Each driven wheel of a toy robot needs a half axle. Distances run outward from its inner end. A plastic bearing of 3.1 mm bore, which widens to 3.3 mm outward, holds it from 0 to 10.8 mm; the bearing's ABS floor, 3.6 mm thick, lies 0.1 mm beyond the inner end and takes the force that presses the wheel on; a gear with a 2.97 mm bore sits from 13.5 to 18.4 mm; a cover with another 3.1 mm bearing, slid on from outside after the gear, spans 19.5 to 22.8 mm. The wheel's plastic centre, with a 2.82 mm bore, is pressed on from 23.4 to 33 mm with up to 900 N. The axle passes on 0.14 N m and turns at up to 114 rpm in grease. A child may pull the wheel with 90 N, outward or across the axle at 28.2 mm. The yearly number is 200,000.

Two plastic parts must grip a thin axle, and a bearing has to slide over one of the grips. So the axle is 3 mm thick up to the wheel and 2.85 mm beyond. A fine straight knurl raises each seat by about 0.15 mm: the wheel's crests reach 3.0 mm and still pass the 3.1 mm bearing, which crests on a 3 mm seat would not.

A collar of 5 x 1 mm at 18.4 mm stops the gear and, 0.1 mm from the cover, takes the outward pull.

With 90 N across, 7 mm outside the middle of the cover's bearing, the 3 mm section sees about 240 MPa. Hardened 23MnB4 bears several times that, and its surface suits a plastic bearing.

The floor under the inner end does not bear the 900 N of the press. Inside its chamfer the end face is 2.4 mm across, or 4.5 mm², so the ABS sees about 200 MPa, yields at well under half of that, and lets the axle sink in. So steel must back the inner end, and as the bearings stand, none does yet. The designer of the bearings is asked to take both wheels' bores on at 3.1 mm through their floors to the middle of the robot, and to lay a hardened 3 mm dowel pin, ground to a length of 16 ± 0.1 mm, between the two axles, whose inner ends are 16.2 mm apart. A stock pin may be 16.5 mm long, and would jam them. The axle needs no other shape for this: its flat inner end meets the pin, and its hardened steel bears the 200 MPa. The model below draws only the axle, and has neither the longer bores nor the pin yet. They must come before the axle is made, and no wheel may be pressed on without them. Both wheels are then pressed on at once, steel against steel.

At 200,000 a year the axle is headed from wire. The collar is upset and the end reduced without chips, where turning would cut a 5 mm bar down to 3 mm. Both ends have 0.3 mm chamfers.

CAD program (build123d, mm):

```python
"""Axle, along Z from its inner end at 0. WHEEL_X, AXLE_FROM and HUB_TOP count from the middle of the robot, 8.1 mm further in. The knurls are not drawn."""

from build123d import *

WHEEL_X = 31.5
AXLE_D = 3
AXLE_FROM = 8.1
AXLE_LENGTH = 33
HUB_TOP = 26.5
COLLAR = (5, 1)
KNURL_RISE = 0.15
CLUTCH_SEAT, SEAT_CONE = AXLE_D - KNURL_RISE, 0.2  # the axle's outer end is reduced, so that the cover's bearing slides over its knurl
AXLE_STEP = WHEEL_X - AXLE_FROM  # where the seat of the wheel's plastic centre begins

with BuildPart() as part:
    Cylinder(AXLE_D / 2, AXLE_STEP - SEAT_CONE, align=(Align.CENTER, Align.CENTER, Align.MIN))
    with Locations((0, 0, AXLE_STEP - SEAT_CONE)):
        Cone(AXLE_D / 2, CLUTCH_SEAT / 2, SEAT_CONE, align=(Align.CENTER, Align.CENTER, Align.MIN))
    Cylinder(CLUTCH_SEAT / 2, AXLE_LENGTH, align=(Align.CENTER, Align.CENTER, Align.MIN))
    rims = part.edges().filter_by(GeomType.CIRCLE).sort_by(Axis.Z)
    chamfer([rims[0], rims[-1]], 0.3)  # leaves the inner end a flat face, 2.4 across, for the dowel pin that is to back it in the press
    with Locations((0, 0, HUB_TOP - AXLE_FROM)):  # stops the output gear, and bears on the cover when the wheel is pulled off
        Cylinder(COLLAR[0] / 2, COLLAR[1], align=(Align.CENTER, Align.CENTER, Align.MIN))

result = part.part
```
